A 42 g indoor quadcopter needs the structure that carries everything and fences its propellers. Datum: ground under its centre; x across, y aft, z up, in mm.
- Four motors hang at x ±23, y ±30, face z 22: three M1.4 screws on a 6.6 circle, the first 15° outboard of fore-and-aft, toward the nearer end; flange lobes of radius 1.7. The shaft's end, with a clip 2.25 across, stands 1.1 above the face. Each motor lifts 0.4 N.
- Propellers: 40 across, blades z 11.8 to 16.5.
- Leads run to the waist, 10.3° inboard; 5.5 x 3.2 plugs drop to the board 25.1 from each motor axis.
- Board dampers, flange 4.9, bore 2.65, 18.03 from centre on x and y, z 12.3 to 16.2; a tray screws on beneath.
- Camera board 14 x 13, lens axis at y −6.3, z 29, tilted up 20°; knock 10 N. The lens, 9.8 across, reaches 10.2 ahead of the board; a transmitter board, 11.6 x 15.2, stands 2.5 behind it. The camera's clamp screws on at x ±9.4, y −1, z 21.8.
- Aerial cable, 1.13, leaves aft at y 8.7, z 27.2.
- 50,000 a year.

Everything here meets the structure from above or below, so one polypropylene moulding can do it in a tool that opens straight. The ring walls lean 1.3° for draft.

- Guard rings have a 42 mm bore, 1 mm outside the blade tips. They are hollow from below, with 0.8 mm walls, to save weight.
- Each motor plate is 1.4 mm thick. A skirt, 1.7 mm deep, surrounds the flange with 0.15 mm of play all round. The screws locate it, as they have only 0.1 mm all round in their 1.6 mm holes.
- Four spokes, 1.5 x 1.7 mm, widen into plate and ring. One alone under 0.4 N would see about 12 MPa.
- Two rails, 4.0 to 4.2 mm apart, guide the leads over a crossbar to a 3.8 mm wide slot that passes the plug.
- Posts of 2.9 mm grip the dampers. A shoulder above stops each one, and a 1.1 mm pilot takes the tray's screw.
- A hood shelters the camera. Seats inside it stop the board, and the back stays open for the aerial, whose cable is pressed into a fork with a 1.1 mm gap.

The model, in build123d:

```python
"""Frame."""

from functools import cache
from math import atan2, cos, degrees, radians, sin, sqrt, tan
from build123d import *

MOTOR_X, MOTOR_Y = 23, 30
CORNERS = [(-1, 1), (-1, -1), (1, -1), (1, 1)]  # rear right, front right, front left, rear left
MOTORS = [(sx * MOTOR_X, sy * MOTOR_Y) for sx, sy in CORNERS]
DRAFT = 1.3
WALL = 0.8
RING_ID, RING_OD = 42, 48
RING_Z = 14  # underside of the rings
DECK_Z = 21  # crest of the deck
ARCH_R, CROWN_R = 330, 1400  # the deck's curve fore and aft, and across
EDGE_R, LIP_R = 1.7, 1.0  # outer edge, and intake lip of the bores
WAIST_R, NOTCH_R = 9, 12  # blends between the rings: at the sides, at nose and tail
EYE_FROM, EYE_TO, EYE_W, EYE_R = 37.4, 43.6, 7.2, 0.6  # triangular eyes at nose and tail
MOUNT_PCD, MOUNT_ANGLE = 6.6, 15  # 3 x M1.4 on 6.6, the 08xx motor pattern
MOUNT_Z, PLATE_T = 22, 1.4
PLATE_LOBE, PLATE_EDGE_R, PLATE_RIM = 3.1, 0.7, 0.4
RECESS_LOBE = 1.8
POCKET_LOBE, SKIRT_H = 1.85, 1.7  # pocket for the motor's base
SCREW_CLEAR, SHAFT_CLEAR = 1.6, 3
SPOKE_ANGLES = [53, 98, 293, 344]
SPOKE_W, SPOKE_H, SPOKE_R = 1.5, 1.7, 0.5
SPOKE_BLEND = [(4.2, 1.8), (5.3, 0.7), (6.5, 0.2), (8.5, 0), (13, 0), (17.5, 0), (19.5, 0.1), (21, 0.7), (22.6, 1.8)]  # radius, extra width toward plate and ring
DOME_R, DOME_Z = 58, 23.5  # the spokes lie on a sphere that leans with the deck
RAIL_ANGLE, RAIL_GAP, RAIL_T = 10.3, 3.9, 0.9
RAIL_END = 29.2  # motor axis to the channel's round end
RAIL_TOP = [(4, 23.4), (17, 22.6), (32, 21.7)]
RAIL_FALL = 0.1  # slope of the rails' underside
CROSSBAR_AT, CROSSBAR_W, CROSSBAR_H = 14.3, 1.1, 0.9
LEAD_SLOT, LEAD_SLOT_W, LEAD_NOTCH = (22, 28.3), 3.8, 3.1  # the motor's plug passes the slot
WAIST_RIB, WAIST_RIB_T = [(12, 25.6), (14.6, 22.7), (17, 21.75)], 1.5  # x, z of its crest, from the hump's flank to where the rails meet
HUMP = (
    (-28, 1.5, 0.1, 1.2, 19.3, 19.4, 0.4),
    (-25, 2.1, 0.1, 1.6, 20.3, 20.4, 0.6),
    (-22, 3.1, 0.1, 2.3, 21.5, 21.6, 0.9),
    (-19, 4.7, 0.1, 3.6, 23.2, 23.4, 1.3),
    (-16, 6.9, 0.1, 5.4, 25.5, 25.7, 1.8),
    (-13, 9.7, 0.4, 7.1, 28.6, 29.0, 2.3),
    (-10, 11.9, 1.6, 8.1, 31.8, 32.5, 2.8),
    (-7, 12.4, 3.2, 8.7, 34.3, 35.2, 3.2),
    (-4, 12.4, 3.6, 9.0, 35.4, 36.6, 3.4),
    (-1, 12.4, 3.6, 9.3, 35.1, 36.4, 3.2),
    (2, 12.4, 3.6, 9.6, 34.2, 35.1, 2.4),
    (5, 12.4, 3.2, 9.8, 33.2, 33.6, 1.5),
    (8, 12.4, 2.4, 10.0, 32.1, 32.2, 0.9),
    (11, 12.4, 1.6, 10.2, 30.9, 31.0, 0.7),
)
TAIL = (
    (5, 11.7, 0.6, 11.0, 24.7, 25.5, 1.8),
    (8, 11.7, 0.6, 10.9, 24.7, 25.5, 1.8),
    (11, 11.0, 0.4, 10.2, 24.6, 25.3, 1.8),
    (14, 8.7, 0.1, 8.1, 24.1, 24.7, 1.6),
    (17, 6.1, 0.1, 5.6, 23.1, 23.6, 1.3),
    (20, 4.1, 0.1, 3.6, 21.9, 22.2, 1.0),
    (23, 2.7, 0.1, 2.2, 20.7, 20.8, 0.7),
    (26, 1.8, 0.1, 1.3, 19.5, 19.6, 0.4),
)
HUMP_BACK, HUMP_BACK_LEAN = 8.3, 5  # open back
FORK_Y, FORK_W, FORK_T, FORK_GAP = 8.7, 2.9, 1, 1.1  # a fork on the tail pinches the aerial's cable and relieves its solder joint
FORK_FOOT, FORK_FLOOR, FORK_TOP = 25.1, 25.8, 28.2
LENS_HOLE_FRONT, LENS_HOLE_BACK = (-16, 6.4, 4.2), (-3.7, 5.4, 5.4)  # y, half width, corner radius
BOARD_PITCH = 25.5
POST_R = BOARD_PITCH / sqrt(2)
POSTS = [(POST_R, 0), (0, POST_R), (-POST_R, 0), (0, -POST_R)]
BOSS_D, POST_D, PILOT_D, PILOT_DEPTH = 3.6, 2.9, 1.1, 4.8
POST_Z, SHOULDER_Z = 12.3, 16.2
SHOULDER_D = 4.9  # as wide as the damper's flange, and wider than the board's hole; flats, BOSS_D apart, leave room for the motor plugs and their sockets
CLAMP_SCREWS = [(-9.4, -1), (9.4, -1)]
CLAMP_BOSS_D, CLAMP_Z = 3, 21.8
CAMERA_TILT = 20
CAMERA = Plane(origin=(0, -6.3, 29), x_dir=(1, 0, 0), z_dir=(0, -cos(radians(CAMERA_TILT)), sin(radians(CAMERA_TILT))))
CAM_W = 14
CAM_UP = 6
CAM_DOWN = 7
CAM_CORNER = 2.2
SEAT_X, SEAT_Z, SEAT_FROM, SEAT_TO = 6, 28, -9, -1.4  # the board's seats in the hump
ON_FLOOR = (Align.CENTER, Align.CENTER, Align.MIN)
HANGING = (Align.CENTER, Align.CENTER, Align.MAX)


def polar(radius, angle):
    return radius * cos(radians(angle)), radius * sin(radians(angle))


def turned(points):
    """A body of revolution about z from its half section [(r, z), ...]."""
    with BuildPart() as body:
        with BuildSketch(Plane.XZ):
            Polygon(*points, align=None)
        revolve(axis=Axis.Z)
    return body.part


def drafted(sketch, z0, z1, angle=DRAFT):
    """The sketch at z0, drawn out to z1; it narrows on the way by the angle."""
    with BuildPart() as body:
        extrude(Pos(0, 0, z0) * sketch, z1 - z0, dir=(0, 0, 1))
        sides = [f for f in body.faces() if abs(f.normal_at().Z) < 0.5]
        draft(sides, Plane((0, 0, z0), z_dir=(0, 0, z1 - z0)), angle)
    return body.part


def three_lobes(radius):
    """Rounded triangle about the three motor screws, one lobe on +x."""
    with BuildSketch() as outline:
        RegularPolygon(MOUNT_PCD / 2, 3)
        offset(amount=radius)
    return outline.sketch


def deck_plan(inset):
    """Outline of the four rings with the blends between them."""
    r, waist, notch = RING_OD / 2 - inset, WAIST_R + inset, NOTCH_R + inset
    motor = Vector(MOTOR_X, MOTOR_Y)
    to_waist = Vector(sqrt((r + waist) ** 2 - MOTOR_Y ** 2), -MOTOR_Y)
    to_notch = Vector(-MOTOR_X, sqrt((r + notch) ** 2 - MOTOR_X ** 2))
    a, b = motor + to_waist.normalized() * r, motor + to_notch.normalized() * r
    with BuildSketch() as plan:
        with BuildLine():
            for sx, sy in CORNERS:
                ThreePointArc(*[(sx * p.X, sy * p.Y) for p in (a, motor + Vector(polar(r, 45)), b)])
            for s in (-1, 1):
                ThreePointArc((s * a.X, a.Y), (s * (MOTOR_X + to_waist.X - waist), 0), (s * a.X, -a.Y))
                ThreePointArc((b.X, s * b.Y), (0, s * (MOTOR_Y + to_notch.Y - notch)), (-b.X, s * b.Y))
        make_face()
    return plan.sketch


def deck_z(x, y):
    return DECK_Z - x * x / (2 * CROWN_R) - y * y / (2 * ARCH_R)


def arch(inset):
    """All that lies under the deck's curved top."""
    with BuildPart() as body:
        for x in (-60, 0, 60):
            with BuildSketch(Plane.YZ.offset(x)):
                with BuildLine():
                    end = deck_z(x, 60) - inset
                    Bezier((-60, end), (0, 2 * (deck_z(x, 0) - inset) - end), (60, end))
                    Polyline((60, end), (60, 0), (-60, 0), (-60, end))
                make_face()
        loft()
    return body.part


@cache
def deck(inset=0.0):
    """Rings and deck as one solid; with an inset, the room under their skin."""
    r, lean = RING_ID / 2 + inset, 10 * tan(radians(DRAFT))
    with BuildPart() as body:
        add(drafted(deck_plan(inset), RING_Z, DECK_Z + 1))
        add(arch(inset), mode=Mode.INTERSECT)
        with Locations(*[(x, y, RING_Z) for x, y in MOTORS]):
            Cone(r, r + lean if inset else r - lean, 10, rotation=(0, 0, 20), align=ON_FLOOR, mode=Mode.SUBTRACT)
        top = body.faces().sort_by(Axis.Z)[-1]
        fillet(top.outer_wire().edges(), EDGE_R - inset)
        if not inset:
            top = body.faces().sort_by(Axis.Z)[-1]
            fillet([e for wire in top.inner_wires() for e in wire.edges()], LIP_R)
    return body.part


def eye(grow=0.0):
    with BuildSketch() as outline:
        Polygon((0, EYE_FROM), (EYE_W / 2, EYE_TO), (-EYE_W / 2, EYE_TO), align=None)
        fillet(outline.vertices(), EYE_R)
        if grow:  # its wall, which runs on into the strut behind it
            offset(amount=grow)
            with Locations((0, EYE_TO + 1)):
                Rectangle(EYE_W - 2, 3)
    return outline.sketch


def control_net(rows):
    """Control points of one half of a fairing, a row for each section."""
    net = []
    for y, foot, flare, x, z, crest, rounding in rows:
        base = deck_z(0, y) - 1.3
        knee, shoulder, crown = Vector(foot, y, base + min(2, (z - base) / 4)), Vector(x, y, z), Vector(0.3 * x, y, crest)
        net.append([Vector(foot + flare, y, base), knee, shoulder + (knee - shoulder).normalized() * rounding, shoulder,
                    shoulder + (crown - shoulder).normalized() * min(rounding, 0.4 * x), crown])
    return net


@cache
def fairing(rows, inset=0.0):
    """The hump before the back plane or the tail behind it; with an inset, the room inside."""
    net, sections = control_net(rows), []
    for i, row in enumerate(net):
        if inset and row[0].X < 3:  # the tips are solid
            continue
        half = []
        for j, p in enumerate(row):
            along = net[min(i + 1, len(net) - 1)][j] - net[max(i - 1, 0)][j]
            across = (row[j + 1] if j + 1 < len(row) else Vector(-p.X, p.Y, p.Z)) - row[max(j - 1, 1)] if j else row[2] - row[1]
            normal = along.cross(across).normalized()
            half.append(p - Vector(normal.X, 0, normal.Z) * (inset / (1 - normal.Y ** 2)))
        if inset:
            half[0] = Vector(half[1].X + 0.3 * (row[0].X - row[1].X), half[0].Y, row[0].Z - inset)
        points = half + [Vector(-p.X, p.Y, p.Z) for p in reversed(half)]
        skin = Edge.make_bspline(points, [0, 0, 0, *range(10), 9, 9, 9], 3)
        sections.append(Face(Wire([skin, Edge.make_line(points[-1], points[0])])))
    with BuildPart() as body:
        loft(sections)
        split(bisect_by=Plane((0, HUMP_BACK, DECK_Z), z_dir=(0, 1, tan(radians(HUMP_BACK_LEAN)))), keep=Keep.TOP if rows == TAIL else Keep.BOTTOM)
    return body.part


def lens_hole():
    with BuildSketch() as outline:
        (y0, w0, r0), (y1, w1, r1) = LENS_HOLE_FRONT, LENS_HOLE_BACK
        Polygon((-w0, y0), (w0, y0), (w1, y1), (-w1, y1), align=None)
        fillet(outline.vertices().group_by(Axis.Y)[0], r0)
        fillet(outline.vertices().group_by(Axis.Y)[-1], r1)
    return drafted(outline.sketch, DECK_Z + 1, DECK_Z + 18, -DRAFT)


def dome_centre():
    """Centre of the sphere on which the spokes of the rear left ring lie."""
    dx, dy = -DOME_R * MOTOR_X / CROWN_R, -DOME_R * MOTOR_Y / ARCH_R
    return Vector(MOTOR_X + dx, MOTOR_Y + dy, DOME_Z - sqrt(DOME_R ** 2 - dx * dx - dy * dy))


def spoke(angle):
    """A rib with a rounded back that widens into the motor plate and into the ring."""
    way, motor, centre = Vector(polar(1, 90 - angle)), Vector(MOTOR_X, MOTOR_Y), dome_centre()
    with BuildPart() as body:
        for r, extra in SPOKE_BLEND:
            at = motor + way * r
            top, bottom = (centre.Z + sqrt(radius ** 2 - (at.X - centre.X) ** 2 - (at.Y - centre.Y) ** 2) for radius in (DOME_R, DOME_R - SPOKE_H))
            with BuildSketch(Plane(at, x_dir=way.cross(Vector(0, 0, -1)), z_dir=way)) as section:
                with Locations((0, (top + bottom) / 2)):
                    Trapezoid(SPOKE_W + extra, top - bottom, 90 - 2 * DRAFT)
                fillet(section.vertices().group_by(Axis.Y)[-1], SPOKE_R + extra / 3)
        loft()
    return body.part


PLATE = Location((MOTOR_X, MOTOR_Y, 0), (0, 0, 90 - MOUNT_ANGLE))  # rear left; x toward the first screw
RAILS = Location((MOTOR_X, MOTOR_Y, 0), (0, 0, -90 - RAIL_ANGLE))  # x along the channel


def rail_floor(s):
    return MOUNT_Z - SKIRT_H - RAIL_FALL * (s - PLATE_LOBE)


def rails():
    """Two rails that close in a U on the deck, and the crossbar that carries the leads."""
    with BuildSketch() as outer:
        with Locations(((RAIL_END + 2 * RAIL_T) / 2, 0)):
            SlotOverall(RAIL_END + 2 * RAIL_T, RAIL_GAP + 2 * RAIL_T)
    with BuildSketch() as channel:
        with Locations((RAIL_END / 2, 0)):
            SlotOverall(RAIL_END, RAIL_GAP)
    first, last = RAIL_TOP[0][0], RAIL_TOP[-1][0]
    with BuildPart() as body:
        add(drafted(outer.sketch, rail_floor(last) - 1, MOUNT_Z + 2, DRAFT))
        add(drafted(channel.sketch, rail_floor(last) - 1, MOUNT_Z + 2, -DRAFT), mode=Mode.SUBTRACT)
        with BuildSketch(Plane.XZ):
            with Locations((CROSSBAR_AT, rail_floor(CROSSBAR_AT))):
                Rectangle(CROSSBAR_W, 2 * CROSSBAR_H)
        extrude(amount=(RAIL_GAP + RAIL_T) / 2, both=True)
        with BuildSketch(Plane.XZ):
            with BuildLine():
                ThreePointArc(*RAIL_TOP)
                Polyline(RAIL_TOP[-1], (last, rail_floor(last)), (first, rail_floor(first)), RAIL_TOP[0])
            make_face()
        extrude(amount=RAIL_GAP, both=True, mode=Mode.INTERSECT)
    return RAILS * body.part


def four(shape):
    """The rear left one, and its three mirrored twins."""
    pair = [shape, shape.mirror(Plane.YZ)]
    return pair + [s.mirror(Plane.XZ) for s in pair]


def spider():
    """Motor plate, four spokes and rails of the rear left ring."""
    top = MOUNT_Z + PLATE_T
    with BuildPart() as plate:
        extrude(Pos(0, 0, MOUNT_Z - SKIRT_H) * three_lobes(PLATE_LOBE), SKIRT_H + PLATE_T + PLATE_RIM, dir=(0, 0, 1))
        fillet(plate.edges().group_by(Axis.Z)[-1], PLATE_EDGE_R)
    with BuildPart() as body:
        add(PLATE * plate.part)
        add([spoke(angle) for angle in SPOKE_ANGLES] + [rails()])
        add(PLATE * drafted(three_lobes(RECESS_LOBE), top, top + 1, -25), mode=Mode.SUBTRACT)
        add(PLATE * drafted(three_lobes(POCKET_LOBE), MOUNT_Z, MOUNT_Z - 3, -DRAFT), mode=Mode.SUBTRACT)
        with Locations(RAILS * Pos(PLATE_LOBE + 1, 0, MOUNT_Z)):
            Box(4, LEAD_NOTCH, 3, align=HANGING, mode=Mode.SUBTRACT)  # way out for the leads
        with Locations(PLATE * Pos(0, 0, MOUNT_Z)):
            Cylinder(SHAFT_CLEAR / 2, 6, mode=Mode.SUBTRACT)
            with PolarLocations(MOUNT_PCD / 2, 3):
                Cylinder(SCREW_CLEAR / 2, 6, mode=Mode.SUBTRACT)
        split(bisect_by=Plane((0, 0, 0), z_dir=(0, 1, 0)))
    return body.part


def camera_board_outline(play=0.0):
    w, up, c = CAM_W / 2 + play, CAM_UP + play, CAM_CORNER
    with BuildSketch() as outline:
        Polygon((-w - 4 * play, -CAM_DOWN), (w + 4 * play, -CAM_DOWN), (w, up - c), (w - c, up), (c - w, up), (-w, up - c), align=None)
    return outline.sketch


def shoulder(grow=0.0):
    """Section of the boss over a damper."""
    with BuildSketch() as section:
        Circle(SHOULDER_D / 2 + grow)
        Rectangle(2 * SHOULDER_D, BOSS_D + 2 * grow, mode=Mode.INTERSECT)
    return section.sketch


def hump_fittings():
    """Inside the fairings: the roots of two posts, two bosses for the clamp, two seats for the camera's board."""
    with BuildPart() as body:
        with Locations(POSTS[1], POSTS[3]):
            add(drafted(shoulder(0.14), DECK_Z - 1.3, DECK_Z + 7, -DRAFT), rotation=(0, 0, 90))
        for x, y in CLAMP_SCREWS:
            with BuildSketch(mode=Mode.PRIVATE) as boss:
                with Locations((x * 1.25, y)):
                    SlotCenterToCenter(abs(x) / 2, CLAMP_BOSS_D)
            add(drafted(boss.sketch, CLAMP_Z, DECK_Z + 17, -DRAFT))
        for side in (-1, 1):
            with BuildSketch(mode=Mode.PRIVATE) as seat:
                with Locations((side * (SEAT_X + 3.2), (SEAT_FROM + SEAT_TO) / 2)):
                    Rectangle(6, SEAT_TO - SEAT_FROM)
            add(drafted(seat.sketch, SEAT_Z, DECK_Z + 17, -DRAFT))
        with BuildPart(mode=Mode.SUBTRACT):
            extrude(CAMERA * camera_board_outline(0.06), 8, dir=-CAMERA.z_dir)
        add(fairing(HUMP, WALL / 2) + fairing(TAIL, WALL / 2), mode=Mode.INTERSECT)
    return body.part


def post(x, y):
    """A boss under the deck, and the post with its lead-in on which a damper sits."""
    pin = POST_D / 2
    with BuildPart() as body:
        add(turned([(0, POST_Z), (pin - 0.15, POST_Z), (pin - 0.05, POST_Z + 0.3), (pin, SHOULDER_Z), (0, SHOULDER_Z)]))
        add(drafted(shoulder(), SHOULDER_Z, deck_z(x, y) - WALL / 2, -DRAFT))
    return Pos(x, y) * Rot(0, 0, degrees(atan2(y, x))) * body.part


def waist_rib():
    (x0, z0), _, (x1, _) = WAIST_RIB
    foot = DECK_Z - WALL
    with BuildPart() as rib:
        with BuildSketch(Plane.YZ.offset(x0)) as section:
            with Locations((0, (foot + z0) / 2)):
                Trapezoid(WAIST_RIB_T, z0 - foot, 90 - DRAFT)
        extrude(amount=x1 - x0)
        with BuildSketch(Plane.XZ):
            with BuildLine():
                ThreePointArc(*WAIST_RIB)
                Polyline(WAIST_RIB[-1], (x1, foot), (x0, foot), WAIST_RIB[0])
            make_face()
        extrude(amount=WAIST_RIB_T, both=True, mode=Mode.INTERSECT)
        fillet(rib.edges().filter_by(lambda e: e.geom_type != GeomType.LINE), WAIST_RIB_T / 3)
    return rib.part


def aerial_fork():
    gap = FORK_GAP / 2
    with BuildSketch() as plan:
        with Locations((0, FORK_Y)):
            RectangleRounded(FORK_W, FORK_T, 0.2)
    with BuildPart() as fork:
        add(drafted(plan.sketch, FORK_FOOT, FORK_TOP))
        with BuildSketch(Plane.XZ) as slot:
            side = [(gap, FORK_FLOOR), (gap, FORK_TOP - 0.5), (gap + 0.3, FORK_TOP)]
            Polygon(*side, *[(-x, z) for x, z in reversed(side)], align=None)
            fillet(slot.vertices().group_by(Axis.Y)[0], gap - 0.1)
        extrude(amount=2 * FORK_Y, both=True, mode=Mode.SUBTRACT)
    return fork.part


@cache
def make_frame():
    with BuildPart() as room:
        add(deck(WALL))
        for turn in (0, 180):
            add(Rot(0, 0, turn) * drafted(eye(WALL), RING_Z - 1, DECK_Z, -DRAFT), mode=Mode.SUBTRACT)
        add([fairing(HUMP, WALL), fairing(TAIL, WALL)])
    with BuildSketch() as slot:
        with Locations((sum(LEAD_SLOT) / 2, 0)):
            RectangleRounded(LEAD_SLOT[1] - LEAD_SLOT[0], LEAD_SLOT_W + 0.2, 0.5)
        with Locations((RAIL_END / 2, 0)):
            SlotOverall(RAIL_END - RAIL_GAP + LEAD_SLOT_W, LEAD_SLOT_W, mode=Mode.INTERSECT)
    with BuildPart() as frame:
        add([deck(), fairing(HUMP), fairing(TAIL)])
        add(four(spider()))
        add([Rot(0, 0, turn) * waist_rib() for turn in (0, 180)])
        add(room.part, mode=Mode.SUBTRACT)
        eyes = [Rot(0, 0, turn) * drafted(eye(), RING_Z - 1, DECK_Z, DRAFT) for turn in (0, 180)]
        add(eyes + four(RAILS * drafted(slot.sketch, DECK_Z - 1.5, DECK_Z + 0.5, DRAFT)), mode=Mode.SUBTRACT)
        add(hump_fittings())
        add(lens_hole(), mode=Mode.SUBTRACT)
        add([post(x, y) for x, y in POSTS] + [aerial_fork()])
        with Locations(*[(*p, POST_Z) for p in POSTS], *[(*p, CLAMP_Z) for p in CLAMP_SCREWS]):
            Cylinder(PILOT_D / 2, PILOT_DEPTH, align=ON_FLOOR, mode=Mode.SUBTRACT)
    return frame.part


result = make_frame()
```
